Please design the housing that carries the level spindle of a small rotary axis on a desktop router. Measure from the spindle axis and the housing's rear face.

- Two flanged ball bearings with C3 clearance, 28 mm outside and 8 mm wide with flanges 30.5 x 1.5 mm, are pressed in from the two ends. The flanges stop on the end faces, and the ball rows must be 35 mm apart.
- Below is a riser, 60 mm wide and 40 mm long, its top 19 mm under the axis. Four M5 screws stand 8 mm out of it, 20 mm to either side, 8 and 32 mm from the rear face.
- A motor plate sits on the rear face. Its four M4 screws, on a 28 mm square about the axis, reach in 7 mm.

Each bearing may push with 220 N in any direction. The motor beside it starts 40 mm from the axis. Expect dry dust and chips. We need 600 a year.

The two bearings must line up, so the block has one straight bore of 27.98 mm from end to end, cut in one pass. It gives the rings 0.02 mm of press. The flanges do the locating, so no inner shoulder is needed, and a length of 40 mm gives 40 + 3 - 8 = 35 mm between the ball rows.

The loads are small, so 6061-T6 milled from bar is enough. The bore leaves 5 mm of metal above the riser. The width of 52 mm leaves 12 mm beside the bore, room for the M5 holes at 20 mm.

Those are tapped 10 mm deep for screws that reach 8 mm. The M4 holes are tapped 9 mm deep for 7 mm. Near the rear face the two sets cross with 1.5 mm between their threads, so their positions matter. The block is 39 mm high, with its two upper long edges bevelled 12 mm at 45°.

CAD program (build123d, mm):

```python
"""Bearing block. The level spindle lies along Z, the rear face is at z = 0, and +Y is up."""

from math import radians, tan
from build123d import *

PITCH = {3: 0.5, 4: 0.7, 5: 0.8, 14: 1.0}
CARBIDE_POINT = 140
EDGE = 0.5  # lead-in at the bore's ends; the M4 countersinks are this much wider than their threads
BLOCK_W, BLOCK_L, BLOCK_DEPTH, BLOCK_BEVEL, BLOCK_EDGE = 52, 40, 39, 12, 0.4
CENTRE_HEIGHT = 19  # spindle to mounting face
MOUNT_D, MOUNT_ACROSS, MOUNT_ALONG, MOUNT_SINK = 5, 40, 24, 7
MOUNT_TAP, MOUNT_DRILL = 10, 13  # depths
PLATE_SCREW_D, PLATE_SCREW_SQUARE = 4, 28
PLATE_TAP = 9
PLATE_DRILL = 11.5
BEARING_D = 28
SEAT_PRESS = 0.02
SEAT_D = BEARING_D - SEAT_PRESS


def square(side):
    return [(x * side / 2, y * side / 2) for x, y in ((1, 1), (-1, 1), (-1, -1), (1, -1))]


def half_section(points):
    """A sketch of (radius, z) corners, to revolve about Z."""
    with BuildSketch(Plane.XZ) as section:
        with BuildLine():
            Polyline(*points, close=True)
        make_face()
    return section.sketch


def point_depth(d, point=CARBIDE_POINT):
    return d / 2 / tan(radians(point / 2))


def blind_hole(d, depth, sink, drill_d=None, drill_depth=None, point=CARBIDE_POINT):
    """A countersunk blind hole along -Z, to subtract; a tapped one goes on at its drill's size."""
    drill_d, drill_depth = drill_d or d, drill_depth or depth
    deeper = [(drill_d / 2, -depth), (drill_d / 2, -drill_depth)] if drill_depth > depth else []
    with BuildPart() as hole:
        revolve(half_section([(0, 0), (sink / 2, 0), (d / 2, (d - sink) / 2), (d / 2, -depth), *deeper, (0, -drill_depth - point_depth(drill_d, point))]), Axis.Z)
    return hole.part


BLOCK_BACK = BLOCK_DEPTH - CENTRE_HEIGHT
BLOCK_OUTLINE = [(-BLOCK_W / 2, -CENTRE_HEIGHT), (BLOCK_W / 2, -CENTRE_HEIGHT), (BLOCK_W / 2, BLOCK_BACK - BLOCK_BEVEL),
                 (BLOCK_W / 2 - BLOCK_BEVEL, BLOCK_BACK), (BLOCK_BEVEL - BLOCK_W / 2, BLOCK_BACK), (-BLOCK_W / 2, BLOCK_BACK - BLOCK_BEVEL)]
MOUNT_HOLES = [(x * MOUNT_ACROSS / 2, (BLOCK_L + z * MOUNT_ALONG) / 2) for x, z in square(2)]

mount_hole = blind_hole(MOUNT_D, MOUNT_TAP, MOUNT_SINK, MOUNT_D - PITCH[MOUNT_D], MOUNT_DRILL)
plate_hole = blind_hole(PLATE_SCREW_D, PLATE_TAP, PLATE_SCREW_D + EDGE, PLATE_SCREW_D - PITCH[PLATE_SCREW_D], PLATE_DRILL)
with BuildPart() as block:
    with BuildSketch():
        Polygon(*BLOCK_OUTLINE, align=None)
    extrude(amount=BLOCK_L)
    chamfer(block.edges().filter_by(Plane.XY) + block.edges().filter_by(Axis.Z).group_by(Axis.Y)[0], BLOCK_EDGE)
    Hole(SEAT_D / 2)  # one bore seats both F6001 bearings
    chamfer(block.edges().filter_by(GeomType.CIRCLE), EDGE)
    with Locations(*[Plane((x, -CENTRE_HEIGHT, z), z_dir=(0, -1, 0)) for x, z in MOUNT_HOLES]):
        add(mount_hole, mode=Mode.SUBTRACT)
    with Locations(*[Plane((x, y, 0), z_dir=(0, 0, -1)) for x, y in square(PLATE_SCREW_SQUARE)]):
        add(plate_hole, mode=Mode.SUBTRACT)

result = block.part
```
